- Turns one latch key of a pod-door opener through 90°.
- Datum: the key's axis, at the back of the plate that carries it. There the key has a shoulder, 0.1 behind the plate, that stops the crank, and ends in a 6 mm square, 7.9 long. At the start its flats stand upright and level.
- A stainless cam plate, 5 thick, begins 16 behind that plate and slides 28.3 sideways. Its upright slot is 6.05 wide and runs from 10.1 to 24 above the axis. It starts 14.1 to the left of the axis and ends 14.1 to the right.
- The latch needs 1 N m.
- 16 pods an hour, each opened and closed, day and night.
- It works beside open wafer pods: no loose grease, and as little metal dust as possible.
- Two per machine, 40 a year.

A sideways stroke of 28.3 must become a quarter turn, so the crank's pin sits at radius 20 and swings from 45° left to 45° right of upright.

- **Phosphor bronze, milled in one piece with its pin, under a PEEK sleeve.** The pin works in a stainless slot up to 16 x 2 x 24 x 365 = 280,000 times a year, and rubs 2 x (20 - 14.1) = 11.7 a stroke, 3.3 km a year. A bare bronze pin would shed dust, copper among it, beside open pods. So the pin is 4.5 across beyond the arm and takes a pressed-on PEEK sleeve, a piece of its own: bore 4.45, 13 long, and 5.95 across once it is on. The press stretches it by 1%, and PEEK yields at about 5%. Should the sleeve ever wear through, bronze still runs in the slot, where stainless on stainless would gall when dry.
- **Arm 8 thick, 16 wide.** It covers the key's square and leaves 7.9 before the cam plate. At the square's corners 3.8 of metal remains.
- **Square hole 5.98, broached.** It presses onto the 6 mm square, so there is no play between crank and key, and no screw. The arm points 45° from its flats, which sets the key's starting position. The press is 0.02 on 6, or 0.33%, and the bronze yields at about 0.4%. A hole of 5.94 would be too tight: 0.06 on 6 is 1%, and the arm could split at the hole's sharp corners.
- **Pin 4.5 across, 5.95 with its sleeve, 13 beyond the arm.** It runs through the whole cam plate with 0.1 of play. At the ends of the swing it takes 1,000 / 14.1 = 71 N, which bends the bronze with 71 x 10.4 / 8.95 mm³ = 83 MPa. The bronze carries that.

The model, in FreeCAD:

```python
"""Key crank.

The origin is on the key's axis, 0.1 behind the plate that carries the key.
Seen from that plate, x points right and y up; z points toward the plate.
"""

import math
import FreeCAD as App
import Part
from FreeCAD import Vector

DOWN = Vector(0, 0, -1)
CRANK_SQUARE = 5.98
CRANK_T = 8
CRANK_R = 20
CAM_STROKE = 2 * CRANK_R * math.sin(math.radians(45))

pin = Vector(-CAM_STROKE / 2, CAM_STROKE / 2, 0)

# Slot-shaped arm from the square hole to the pin
s = 16 / 2 * math.sin(math.radians(45))
along = Vector(-s, s, 0)
side = Vector(s, s, 0)
outline = Part.Wire([
    Part.LineSegment(side, pin + side).toShape(),
    Part.Arc(pin + side, pin + along, pin - side).toShape(),
    Part.LineSegment(pin - side, -side).toShape(),
    Part.Arc(-side, -along, side).toShape(),
])
crank = Part.Face(outline).extrude(DOWN * CRANK_T)

# The pin; a PEEK sleeve, 5.95 across, is pressed onto it beyond the arm
crank = crank.fuse(Part.makeCylinder(4.5 / 2, 21, pin, DOWN)).removeSplitter()

# The square hole runs through the arm
square = Part.makeBox(CRANK_SQUARE, CRANK_SQUARE, CRANK_T + 2,
                      Vector(-CRANK_SQUARE / 2, -CRANK_SQUARE / 2, -CRANK_T - 1))
crank = crank.cut(square)

result = crank
Part.show(result)
```
